In the frame of a floor-standing machine, the rear post stands behind the end of the bottom tube. This member lies along that tube and carries the post. Datum: side wall's outer face x = 0, door face y = 0, floor z = 0. The other side is a mirror image.

- Bottom tube: steel, x 0 to 40, top at z = 137, ends at y = 750.
- Side wall: fills x 0 to 2.
- Middle post, steel: its rear face is at y = 290, and the member starts there.
- Rear post, steel: foot at z = 177, covering x 2 to 27 and y 762 to 802; presses down with up to 500 N.
- A levelling foot's M16 stud stands at x = 20, y = 730 and can rise to z = 212. It must pass freely.
- The joints are permanent, and the frame is coated as a whole.
- 200 a year.

The member bridges 512 mm and fills the 40 mm between bottom tube and post foot, so a standard 40 x 40 x 3 box tube in S235 fits as it comes. It welds to its steel neighbours and needs only two saw cuts and one drilling.

The post's middle stands 32 mm beyond the bottom tube. 500 N × 32 mm on a section modulus of 4900 mm³ gives 3 MPa, so strength doesn't decide the section.

The stud does. It spans x 12 to 28, and a tube as narrow as the post would end at x = 27, with its side wall in the way. The 40 mm tube spans x 2 to 42 and keeps both side walls whole.

The hole is 26 mm and goes through top and bottom, because the stud can rise above the tube. The tube's middle lies 2 mm off the stud's axis, which leaves 3 mm free on the tight side. A 22 mm hole would leave 1 mm there. That is too little, because welding can put the tube 2 mm out of place.

CAD program (build123d, mm):

```python
"""Sill. A foot's stud passes through it.

Drawn along its own z: the origin is the middle of its front end, at x = 22, y = 290, z = 157 in the machine.
Its z points to the machine's rear, and its -y is the machine's up.
"""

from build123d import *

X, Y, Z = Vector(1, 0, 0), Vector(0, 1, 0), Vector(0, 0, 1)
TUBE = 40
TUBE_WALL = 3
TUBE_R = 4
BASE_END = 750
TOWER_END = 802
MID_POST_Y = 270
FOOT_INSET = TUBE / 2
CUT = Mode.SUBTRACT
UP = (Align.CENTER, Align.CENTER, Align.MIN)


def at(point, way=Z, across=None):
    """A place whose z points along way, and whose x points along across."""
    return Location(Plane(point, x_dir=across or (Y if abs(way.X) > 0.9 else X), z_dir=way))


def boss(points, way, d, length, mode=Mode.ADD):
    with Locations(*(at(point, way) for point in points)):
        Cylinder(d / 2, length, align=UP, mode=mode)


def drill(points, way, d, depth):
    boss(points, way, d, depth, CUT)


def tube(w, h, length):
    """Box section along z from 0, w along x."""
    with BuildSketch() as section:
        RectangleRounded(w, h, TUBE_R)
        RectangleRounded(w - 2 * TUBE_WALL, h - 2 * TUBE_WALL, TUBE_R - TUBE_WALL, mode=CUT)
    extrude(section.sketch, amount=length)


start = MID_POST_Y + TUBE / 2
with BuildPart() as part:
    tube(TUBE, TUBE, TOWER_END - start)
    drill([(0, -TUBE / 2, BASE_END - FOOT_INSET - start)], Y, 26, TUBE)  # leaves the stud 3 mm, of which welding can take 2

result = part.part
```
